This part hangs a swinging fin under the stern of a towed boat's side hull. Heights are measured down from the hull's mounting face.

- Hull: four M6 threads, 36 mm apart across and 54 along, in a recess 60 wide whose front wall is 46 ahead of the pivot.
- Pivot: an M8 bolt across the boat, 30 down, midway between the threads.
- Fin: 4 mm blade with a heel of 24 mm radius round the pivot. It must stop near level when stowed forward and again when swung aft.
- Friction washer: 40 in diameter, pressed against the bracket with 350 N.
- A pressure plate beyond the blade has a straight edge 24.7 above the pivot and must not turn.
- The current can push the blade sideways with 100 N. The bracket must also outlast the blade, which yields at 220 N on its tip, 170 from the pivot.
- River water; 600 a year.

A tee section already has everything: a foot to screw up and a web to carry the pivot. So the bracket is a 70 mm length of 50 × 50 × 5 tee in 6061-T6, sawn, drilled in a jig and anodised. No bending or welding is needed.

The foot's underside lies 25 mm above the pivot. That clears the fin's 24 mm heel by 1 mm, yet stops its straight edges at both ends of the swing. The same face lies 0.3 mm from the pressure plate's edge and keeps it from turning.

The web reaches 20 mm below the pivot, so the whole friction washer is backed.

At the blade's limit the web sees 220 N × 195 mm = 43 N m at the foot. With 70 × 5² / 6 = 292 mm³ that is 147 MPa, against about 240, so the blade gives first. Holes are 7 mm for the M6 screws and 8.2 for the pivot bolt.

CAD program (CadQuery, mm):

```python
"""Fin bracket. A length of tee; z = 0 is the face that seats on the hull's inserts."""

import cadquery as cq

PIVOT_Z = 58
SLOT_ROOF = 88
TEE, TEE_T, BRACKET_L, BRACKET_SCREWS, BRACKET_HOLE, PIVOT_HOLE = 50, 5, 70, (36, 54), 7, 8.2
TEE_SECTION = [(s * x, z) for s in (1, -1) for x, z in ((TEE_T / 2, -TEE), (TEE_T / 2, -TEE_T), (TEE / 2, -TEE_T), (TEE / 2, 0))[::s]]

bracket = (
    cq.Workplane("XZ")
    .polyline(TEE_SECTION)
    .close()
    .extrude(BRACKET_L / 2, both=True)
    .copyWorkplane(cq.Workplane("XY"))
    .rarray(*BRACKET_SCREWS, 2, 2)
    .hole(BRACKET_HOLE)
)
pivot = (
    cq.Workplane("YZ", origin=(0, 0, PIVOT_Z - SLOT_ROOF))
    .circle(PIVOT_HOLE / 2)
    .extrude(TEE_T, both=True)
)

result = bracket.cut(pivot)
```
